Inside a servo's 63 x 27 mm case, with the flat rim of a hollow cover 7.8 mm above its seat, this part holds motor, potentiometer and the lower shaft ends; dimensions are from the seat's centre. At x = -17 an 8 x 16 x 5 bearing sits by its bore from z = 5.1 (480 N sideways), and a potentiometer hangs below with a 6 mm neck, a 4 mm shaft rising through the bearing and M2 screws at y = ±8.8. A 3 mm pin stands at x = 0.15 (300 N), carrying a 22.1 mm wheel from z = 3.1; the motor hangs at x = 13.15 on M2.5 screws at y = ±8.5, with a 6.4 mm pilot and a 5.5 mm pinion up to z = 5.2, and above it a 4 x 2.5 mm bush tops out at z = 10.4, x = 14.15, inside a 10 mm bell. Two 2 mm dowels at ±(29.8, -7.4) locate the cover, and M2.5 screws pass at (±28.8, ±10.8); two ribs of the case, 2.1 mm in radius about (-8.5, ±12.7), stand in from its long walls and carry the cover's top screws; 20,000 are needed yearly.

Everything here stands on one floor at different heights, so I cast a tray in A380 and then cut its joint faces and seats. Its rim is 7.8 mm high and takes the cover's clamping force.

The bearing sits on a hollow post, just under 8 mm outside. Its 480 N acts 2.5 mm above the shoulder: 1,200 N mm on about 43 mm³ is 28 MPa. Stiffness matters more, because a leaning post spoils the gear mesh, so ribs 4 mm and 2 mm wide tie its foot to the tray's walls up to z = 4.6. The 1.8 mm floor alone would flex.

A 9.4 mm tower carries the bush over the motor's pinion. It is hollow below for the pinion and cut away on one side, where the first wheel meshes and drops past.

Post, pin hole, bush seat and dowel holes are cut from above in one set-up, so that their axes match the cover's.

The part in CadQuery (millimetres):

```python
"""Gear deck."""

import math
import cadquery as cq

CASE_L = 66
CASE_W = 30
WALL = 1.5  # of the middle case
ROOM_L, ROOM_W, ROOM_R = CASE_L - 2 * WALL, CASE_W - 2 * WALL, 2
MILL_R = 1.6  # inside corners of the middle case's pockets
LEAD_IN = 0.3  # chamfer at seats and pilots
SKIN_DRAFT = 1  # the die castings' outer walls lean in by so many degrees
CORE_DRAFT, CAST_STOCK = 2, 0.4  # their inner walls, and the stock on their cut faces
CAST_R, PLAN_R = 0.8, 1.2  # their inside corners: at floors, and upright
CASE_SCREW_X, CASE_SCREW_Y = 28.8, 10.8
CASE_SCREWS = [(i * CASE_SCREW_X, j * CASE_SCREW_Y) for i in (-1, 1) for j in (-1, 1)]
CASE_SCREW_HOLE = 2.8
TOP_SCREW_X, TOP_SCREW_Y = -8.5, 12.7
TOP_SCREWS = [(TOP_SCREW_X, j * TOP_SCREW_Y) for j in (-1, 1)]
RIB_R = 2.1  # ribs that carry the top screws
DOWEL_D = 2
DOWEL_SUNK = 3.5
DOWELS = [(i * 29.8, -i * 7.4) for i in (-1, 1)]
DOWEL_BOSS_X = 30.5
DOWEL_BOSS_R = 2.4


class Teeth:
    def __init__(self, module, count, shift):
        self.module, self.count, self.shift = module, count, shift

    @property
    def tip_d(self):
        return self.module * (self.count + 2 + 2 * self.shift)


def stage(module, pinion, wheel, shift):
    """Pinion and wheel; the wheel gives up the shift that the pinion gains, so the centre distance is standard."""
    return Teeth(module, pinion, shift), Teeth(module, wheel, -shift)


def centres(pinion, wheel):
    return pinion.module * (pinion.count + wheel.count) / 2


MOTOR_PINION, WHEEL_1 = stage(0.4, 11, 54, 0.4)
PINION_1, WHEEL_2 = stage(0.4, 13, 57, 0.5)
PINION_3, OUTPUT_WHEEL = stage(0.7, 14, 35, 0.3)
OUTPUT_X = -17
CENTRE_X = OUTPUT_X + centres(PINION_3, OUTPUT_WHEEL)
MOTOR_X = CENTRE_X + centres(MOTOR_PINION, WHEEL_1)
SECOND_X = CENTRE_X + centres(PINION_1, WHEEL_2)
CENTRE_PIN_D = 3
SMALL_BUSH_SEAT = 4
SMALL_BUSH_L = 2.5
BUSH_PROUD = 0.3
BEARING_SLIP = 0.008
REAM_STOCK, REAM_RELIEF = 0.2, 0.65  # the drill under a reamed seat is so much smaller, and goes so much deeper
SPIGOT_PROUD = 0.1  # the hard spigot is the thrust face
WHEEL_1_H = 1.8
WHEEL_2_H = 8.9
BELL_H = 5.2
WHEEL_3_W = 3.5
PINION_1_W = 3.3
PINION_2_W = 4.1
PINION_3_W = 6.5
SPIGOT_1_L = WHEEL_1_H + SPIGOT_PROUD
SPIGOT_2_L = WHEEL_2_H - BELL_H + SPIGOT_PROUD
SPIGOT_3_L = WHEEL_3_W + SPIGOT_PROUD
BEARING_BORE, BEARING_D, BEARING_W = 8, 16, 5
SHOULDER_D = 9.6
MOTOR_BOSS_D = 6.4
MOTOR_SCREW_Y = 8.5
POT_SCREW_Y = 8.8
POT_BUSH_D = 6
POT_BUSH_H = 2
POT_SCREW_D = 2
DECK_H, DECK_T, DECK_RIM, DECK_POST_R, DECK_PLAY = 7.8, 1.8, 1.3, 2.6, 0.1
GEAR_1_Z, PIN_BOSS_D = 3, 7
GEAR_3_Z = GEAR_1_Z + SPIGOT_1_L + PINION_1_W
GEAR_TOP = GEAR_3_Z + PINION_3_W + SPIGOT_3_L
GEAR_2_Z = GEAR_TOP - PINION_2_W - SPIGOT_2_L
OUTPUT_Z = 5.1
POST_D, POST_TOP, POST_CORE_D = BEARING_BORE - BEARING_SLIP, OUTPUT_Z + BEARING_W, 5.2
TOWER_D, TOWER_H, WELL_R = 9.4, GEAR_2_Z - BUSH_PROUD, WHEEL_1.tip_d / 2 + 0.2  # the boss over the motor pinion, cut back so that the first wheel drops past it
WELL_CUT_W, WELL_SWEEP, RIM_CUT_W = 4, 25, 7.5
CHAMBER_D, CHAMBER_H, CHAMBER_CORE_D = MOTOR_BOSS_D + 0.02, 5.7, 5.5
SPOT_FACE_D, MOTOR_SCREW_Z, SCREW_CORE_D = 5.4, 1.6, 3.3  # seats of the motor's screws, and the cored holes for the long ones
POT_SOCKET_D, POT_SOCKET_H = POT_BUSH_D + 0.05, POT_BUSH_H + 0.2
CROSS_RIB_W, END_RIB_W, DECK_RIB_H = 4, 2, 4.6
MOTOR_SCREWS = [(MOTOR_X, j * MOTOR_SCREW_Y) for j in (-1, 1)]
POT_SCREWS = [(OUTPUT_X, j * POT_SCREW_Y) for j in (-1, 1)]


def corners(face):
    """The vertices at which a face's outline has a kink."""
    ends = [(edge.positionAt(t), edge.tangentAt(t)) for edge in face.Edges() for t in (0, 1)]
    found = []
    for vertex in face.Vertices():
        first, second = [way for point, way in ends if (point - vertex.Center()).Length < 1e-4]
        if first.cross(second).Length > 0.02:
            found.append(vertex)
    return found


def lean(height, angle):
    """How far a drafted wall moves in over that height."""
    return height * math.tan(math.radians(angle))


def drafted(plan, z0, z1, angle=CORE_DRAFT):
    """A wall, boss or core that has this plan at z0 and narrows toward z1."""
    return cq.Workplane().add(plan.translate(cq.Vector(0, 0, z0))).toPending().extrude(z1 - z0, taper=angle)


def turned(profile):
    """The solid of a half section, given as (diameter, z) corners."""
    return cq.Workplane("XZ").polyline([(d / 2, z) for d, z in profile]).close().revolve(360, (0, 0, 0), (0, 1, 0))


def drafted_pin(d, z0, z1, angle=CORE_DRAFT):
    """A boss or core pin on the z axis that is d across at z0 and narrows toward z1."""
    return turned([(0, z0), (d, z0), (d - 2 * lean(abs(z1 - z0), angle), z1), (0, z1)])


def mouth(d):
    """The lead-in of a hole of diameter d that opens downward at z = 0."""
    return turned([(0, 0), (d + 2 * LEAD_IN, 0), (d, LEAD_IN), (0, LEAD_IN)])


def reamed_hole(d, depth):
    """A blind seat that opens upward at z = 0, with its lead-in, and the drill's relief beyond it."""
    drill, end = round(d - REAM_STOCK, 1), depth + REAM_RELIEF
    return turned([(0, 0), (d + 2 * LEAD_IN, 0), (d, -LEAD_IN), (d, -depth), (drill, -depth), (drill, -end), (0, -end)])


def room_plan(inset):
    """The inside of the case wall, with the two ribs for the top screws blended into it."""
    x, y, r = ROOM_L / 2 - inset, ROOM_W / 2 - inset, ROOM_R - inset
    drop = TOP_SCREW_Y - (ROOM_W / 2 - MILL_R)
    reach = math.sqrt((RIB_R + MILL_R) ** 2 - drop**2)
    share = (RIB_R + inset) / (RIB_R + MILL_R)
    rib_x, rib_y = reach * share, TOP_SCREW_Y - drop * share
    plan = cq.Workplane().moveTo(x, r - y)
    for j in (1, -1):
        plan = (
            plan.lineTo(j * x, j * (y - r))
            .tangentArcPoint((j * (x - r), j * y), relative=False)
            .lineTo(TOP_SCREW_X + j * reach, j * y)
            .tangentArcPoint((TOP_SCREW_X + j * rib_x, j * rib_y), relative=False)
            .tangentArcPoint((TOP_SCREW_X - j * rib_x, j * rib_y), relative=False)
            .tangentArcPoint((TOP_SCREW_X - j * reach, j * y), relative=False)
            .lineTo(-j * (x - r), j * y)
            .tangentArcPoint((-j * x, j * (y - r)), relative=False)
        )
    return plan.close().val()


def corner_blocks(radius, size=12):
    """A boss round each long screw, joined to both walls of its corner."""
    reach = size / 2 - radius
    blocks = cq.Workplane().rarray(2 * (CASE_SCREW_X + reach), 2 * (CASE_SCREW_Y + reach), 2, 2).rect(size, size).vals()
    return [block.fillet2D(radius, block.Vertices()) for block in blocks]


def between_bosses(room, bosses):
    """The outlines of what the bosses leave of a room, with rounded corners."""
    left = cq.Face.makeFromWires(room).cut(*[cq.Face.makeFromWires(boss) for boss in bosses]).clean()
    return [face.fillet2D(PLAN_R, corners(face)).outerWire() for face in left.Faces()]


def tray_plan():
    """The inside of the deck's rim."""
    inset = DECK_PLAY + DECK_RIM
    room = cq.Workplane().rect(ROOM_L - 2 * inset, ROOM_W - 2 * inset).val()
    ribs = cq.Workplane().pushPoints(TOP_SCREWS).circle(RIB_R + inset).vals()
    dowel_bosses = cq.Workplane().pushPoints([(math.copysign(DOWEL_BOSS_X, x), y) for x, y in DOWELS]).circle(DOWEL_BOSS_R).vals()
    return between_bosses(room, ribs + corner_blocks(DECK_POST_R) + dowel_bosses)[0]


def floor_plan():
    """The three pockets that the ribs of the output post leave in the tray, at the ribs' top."""
    room = tray_plan().offset2D(-lean(DECK_H + CAST_STOCK - DECK_RIB_H, CORE_DRAFT))[0]
    shoulder = cq.Workplane(origin=(OUTPUT_X, 0, 0)).circle(SHOULDER_D / 2).val()
    cross_rib = cq.Workplane(origin=(OUTPUT_X, 0, 0)).rect(CROSS_RIB_W, CASE_W).val()
    end_rib = cq.Workplane(origin=(OUTPUT_X - CASE_W / 2, 0, 0)).rect(CASE_W, END_RIB_W).val()
    return between_bosses(room, [shoulder, cross_rib, end_rib])


def well():
    """What is cut from the tower's side, so that the first wheel drops past it."""
    c, s = math.cos(math.radians(WELL_SWEEP)), math.sin(math.radians(WELL_SWEEP))
    inner = WELL_R - WELL_CUT_W
    return (
        cq.Workplane(origin=(CENTRE_X, 0, DECK_T))
        .moveTo(WELL_R * c, -WELL_R * s)
        .threePointArc((WELL_R, 0), (WELL_R * c, WELL_R * s))
        .tangentArcPoint((inner * c, inner * s), relative=False)
        .threePointArc((inner, 0), (inner * c, -inner * s))
        .tangentArcPoint((WELL_R * c, -WELL_R * s), relative=False)
        .close()
        .extrude(TOWER_H)
    )


def deck_outside():
    """The tray's outer form, from the parting at its rim down, with a lead-in round the lower edge."""
    outside = drafted(room_plan(DECK_PLAY), DECK_H + CAST_STOCK, -CAST_STOCK, SKIN_DRAFT)
    return outside.edges("<Z").chamfer(LEAD_IN + CAST_STOCK)


def deck_casting():
    top = DECK_H + CAST_STOCK
    # tray with a cored post at each corner
    deck = deck_outside().cut(drafted(tray_plan(), top, DECK_RIB_H))
    for pocket in floor_plan():
        deck = deck.cut(drafted(pocket, DECK_RIB_H, DECK_T).edges("<Z").fillet(CAST_R))
    for x, y in CASE_SCREWS:
        deck = deck.cut(drafted_pin(SCREW_CORE_D, top, -CAST_STOCK).translate((x, y, 0)))
    # output post on its shoulder
    deck = deck.union(drafted_pin(SHOULDER_D, DECK_RIB_H, OUTPUT_Z + CAST_STOCK).translate((OUTPUT_X, 0, 0)))
    deck = deck.union(drafted_pin(POST_D + 2 * CAST_STOCK, OUTPUT_Z, POST_TOP + CAST_STOCK).translate((OUTPUT_X, 0, 0)))
    # boss for the centre pin, and the tower that carries the second gear over the motor pinion
    for x, d, height in ((CENTRE_X, PIN_BOSS_D, GEAR_1_Z), (SECOND_X, TOWER_D, TOWER_H)):
        deck = deck.union(drafted_pin(d, DECK_T, height + CAST_STOCK).translate((x, 0, 0)))
        deck = deck.edges(cq.selectors.NearestToPointSelector((x, 0, DECK_T))).fillet(CAST_R)
    # the cored leads from below: the bore of the output post, and the chamber of the motor pinion
    bore = drafted_pin(POST_CORE_D, -CAST_STOCK, POST_TOP + CAST_STOCK)
    chamber = drafted_pin(CHAMBER_CORE_D, -CAST_STOCK, CHAMBER_H - CAST_STOCK).edges(">Z").fillet(CAST_R)
    deck = deck.cut(bore.translate((OUTPUT_X, 0, 0))).cut(chamber.translate((MOTOR_X, 0, 0)))
    bush_core = drafted_pin(SMALL_BUSH_SEAT - 2 * CAST_STOCK, TOWER_H + CAST_STOCK, GEAR_2_Z - SMALL_BUSH_L)
    return deck.cut(bush_core.edges("<Z").fillet(CAST_R).translate((SECOND_X, 0, 0)))


# faced: the underside, the tops of post and tower, the rim, and the boss of the centre pin
deck = deck_casting().intersect(cq.Workplane().box(CASE_L, CASE_W, TOWER_H, centered=(True, True, False)))
deck = deck.cut(
    cq.Workplane(origin=(0, 0, DECK_H))
    .rect(CASE_L, CASE_W)
    .rect(CASE_L - 2 * RIM_CUT_W, CASE_W - 2 * RIM_CUT_W)
    .extrude(TOWER_H)
)
deck = deck.cut(cq.Workplane(origin=(CENTRE_X, 0, GEAR_1_Z)).circle(PIN_BOSS_D).extrude(TOWER_H))

# seat of the 688 bearing on the post, the well of the first wheel, and the spot faces for the motor's screws
bearing_seat = turned([(POST_D, OUTPUT_Z), (BEARING_D, OUTPUT_Z), (BEARING_D, POST_TOP), (POST_D - 2 * LEAD_IN, POST_TOP), (POST_D, POST_TOP - LEAD_IN)])
deck = deck.cut(bearing_seat.translate((OUTPUT_X, 0, 0)))
deck = deck.cut(well())
deck = deck.cut(cq.Workplane(origin=(0, 0, MOTOR_SCREW_Z)).pushPoints(MOTOR_SCREWS).circle(SPOT_FACE_D / 2).extrude(DECK_T))

# from below: the motor's pilot, which opens toward the first wheel, and the potentiometer's socket
for x, d, height in ((MOTOR_X, CHAMBER_D, CHAMBER_H), (OUTPUT_X, POT_SOCKET_D, POT_SOCKET_H)):
    deck = deck.cut(cq.Workplane(origin=(x, 0, 0)).circle(d / 2).extrude(height))
    deck = deck.cut(mouth(d).translate((x, 0, 0)))

# from above: reamed seats for the centre pin, the small bush and the dowels
deck = deck.cut(reamed_hole(CENTRE_PIN_D, GEAR_1_Z).translate((CENTRE_X, 0, GEAR_1_Z)))
deck = deck.cut(reamed_hole(SMALL_BUSH_SEAT, SMALL_BUSH_L - BUSH_PROUD).translate((SECOND_X, 0, TOWER_H)))
for x, y in DOWELS:
    deck = deck.cut(reamed_hole(DOWEL_D, DOWEL_SUNK).translate((x, y, DECK_H)))

# holes for the screws of potentiometer and motor
for spots, d in ((POT_SCREWS, POT_SCREW_D), (MOTOR_SCREWS, CASE_SCREW_HOLE)):
    deck = deck.cut(cq.Workplane().pushPoints(spots).circle(d / 2).extrude(DECK_RIB_H))

result = deck
```
